Design the tube of a robot's upper arm. It is welded into a square flange at each end.

Measured along the arm from the shoulder's axis, the flange faces lie at 105 and 930 mm, and your ends stand 3 mm proud of them to centre in 100.4 mm seats. A motor 70 mm across reaches in from each end, to 301 and back to 734 mm, with an 8 mm cable beside it. Its flange is 89 mm across the corners.

A box of electronics clamps round the tube at 510 mm. Its two servo drives, each 76 × 44 mm, reach in from both sides to 30 mm from the tube's centre line, and need openings of at least 80 × 46 mm. M4 screws hold it at 392 and 628 mm, top and bottom. The joints can bend the arm up and down with 7,000 Nm for a moment. The slew joint below can bend it sideways with as much when it is stretched out level. Keep it light. Thirty a year.

The seats fix the outside at 100 mm, and the motor's flange needs 89 mm inside. A 5 mm wall leaves a 90 mm bore and a section modulus of 33,760 mm³, so 7,000 Nm gives 207 MPa. 6061-T6 carries that, but metal softened by welding would not. The tube is therefore brought back to T6 once its flanges are on.

It is sawn to 831 mm: 825 mm between faces plus 3 mm at each end. The two windows are 90 × 48 mm with rounded corners. They sit in the sides, near the neutral line of up-and-down bending, and raise the stress there only to about 220 MPa. The same openings in top and bottom would cut the most loaded metal.

Sideways bending does find the windows in its most loaded metal. They leave a section modulus of about 14,800 mm³ there, so the slew joint's 7,000 Nm would give up to 470 MPa, and 6061-T6 yields at about 276 MPa. A wall twice as thick would still see about 295 MPa, and its bore would shut out the motor's flange. The slew drive's designer is therefore asked to limit its current to 20 A instead of 50 A. That holds the joint to its rated 2,800 Nm, which gives about 190 MPa. The tube depends on this limit: without it, the slew joint can bend it for good at the windows.

The box's M4 screws thread straight into the wall, so nothing has to be fitted inside. Their holes do lie in the most loaded metal, where the net section sees about 219 MPa at the peak and the hole edges more.

The part in CadQuery (millimetres):

```python
"""Upper tube. Along X from its joint's axis, with a window each side under every box."""

import cadquery as cq

UPPER_ARM = 1035
UPPER_BOXES = (510,)
DRUM = 105
TUBE = (100, 5)
BOX_LENGTH = 280
BOX_WALL = 30
BOX_PIN = (4, 10)
WINDOW = (90, 48)

box_pins = [s * (BOX_LENGTH / 2 - BOX_WALL + 8) for s in (-1, 1)]

start, end = DRUM - 3, UPPER_ARM - DRUM + 3
d, wall = TUBE

tube = (
    cq.Workplane("YZ", origin=(start, 0, 0))
    .circle(d / 2)
    .circle(d / 2 - wall)
    .extrude(end - start)
)

window = (
    cq.Sketch()
    .push([(x, 0) for x in UPPER_BOXES])
    .rect(*WINDOW)
    .reset()
    .vertices()
    .fillet(6.5)
)
windows = cq.Workplane("XZ").placeSketch(window).extrude(d, both=True)

pins = (
    cq.Workplane("XY")
    .pushPoints([(x + dx, 0) for x in UPPER_BOXES for dx in box_pins])
    .circle(BOX_PIN[0] / 2)
    .extrude(d, both=True)
)

result = tube.cut(windows).cut(pins)
```
